A lift motor's rotor needs a shaft that centres the propeller and holds the rotor in its bearings. Depths run down from the propeller hub's underside. The rotor shell has a 15.00 mm bore down to 10 mm; a spacer follows to 17, a 6002 bearing to 26, a distance tube to 47 and a second 6002 to 56. A 3 mm end washer with an M6 x 12 screw must clamp this whole stack. The hub above has a 20.1 mm centring bore, 22 mm deep. Lift is 440 N upward through the rotor shell at 3,200 rpm. Torque goes from shell to hub directly and does not pass through here. The motor is hosed down. 1,200 are needed a year.

With no torque to carry, fits matter more than strength. Stainless 303 turns cleanly and resists rust under the bearings when the motor is washed. Both bearing seats are cut in one chucking so that they share an axis, at 15.006 mm for a k5 fit. The top 9 mm is 15.04 mm, which presses into the shell.

A 20 mm head rests on the shell and takes the lift. It stands 3 mm proud and centres the propeller hub with 0.1 mm of play. At the other end the shaft stops 0.3 mm short of the lower bearing's face, so the washer bears on the inner ring and clamps the stack instead of seating on the shaft. The M6 thread is 12 mm deep and the screw engages 8.7 mm of it.

CAD program (build123d, mm):

```python
"""Motor shaft. z runs up along its axis, and the propeller hub's underside, from which the depths run down, lies at z = 93 (HUB_Z)."""

import math
from functools import cache
from build123d import *

UP = (0, 0, 1)
DOWN = (0, 0, -1)
PITCH = {3: 0.5, 4: 0.7, 5: 0.8, 6: 1.0, 8: 1.25}  # ISO 261 coarse threads
HUB_Z = 93
SHAFT_PROFILE = [(0, HUB_Z + 3), (9.5, HUB_Z + 3), (10, HUB_Z + 2.5), (10, HUB_Z), (7.52, HUB_Z), (7.52, 84), (7.503, 83), (7.503, 38.1), (7.1, 37.3), (0, 37.3)]  # k5 seats; it ends 0.3 short, so that its screw clamps the inner rings
SHAFT_THREAD = 12


def outline(points, plane=Plane.XY):
    """The face within these corners, each rounded by its radius."""
    corners = [Vector(p[0], p[1]) for p in points]
    edges, ends = [], []
    for k, (p, here) in enumerate(zip(points, corners)):
        back, on = (corners[k - 1] - here).normalized(), (corners[(k + 1) % len(corners)] - here).normalized()
        r, half = (p[2] if len(p) > 2 else 0), math.radians(back.get_angle(on)) / 2
        ends.append((here + back * r / math.tan(half), here + on * r / math.tan(half)) if r else (here, here))
        if r:
            edges.append(Edge.make_three_point_arc(ends[-1][0], here + (back + on).normalized() * (r / math.sin(half) - r), ends[-1][1]))
    edges += [Edge.make_line(a[1], b[0]) for a, b in zip(ends, ends[1:] + ends[:1]) if (a[1] - b[0]).length > 1e-6]
    face = Face(Wire.combine(edges)[0])
    return plane * (face if face.normal_at().Z > 0 else -face)


def rod(d, length, start, along=UP):
    return Solid.make_cylinder(d / 2, length, Plane(start, z_dir=along))


def holes(d, depth, mouths, along=DOWN):
    add([rod(d, depth, mouth, along) for mouth in mouths], mode=Mode.SUBTRACT)


def tapped(d, depth, mouths, along=DOWN):
    """Blind threads, with the core drilled three pitches deeper."""
    holes(d, depth, mouths, along)
    holes(round(d - PITCH[d], 1), depth + 3 * PITCH[d], mouths, along)


def spin(profile):
    revolve(outline(profile, Plane.XZ), Axis.Z)


@cache
def make_motor_shaft():
    with BuildPart() as shaft:
        spin(SHAFT_PROFILE)
        tapped(6, SHAFT_THREAD, [(0, 0, SHAFT_PROFILE[-1][1])], UP)
    return shaft.part


result = make_motor_shaft()
```
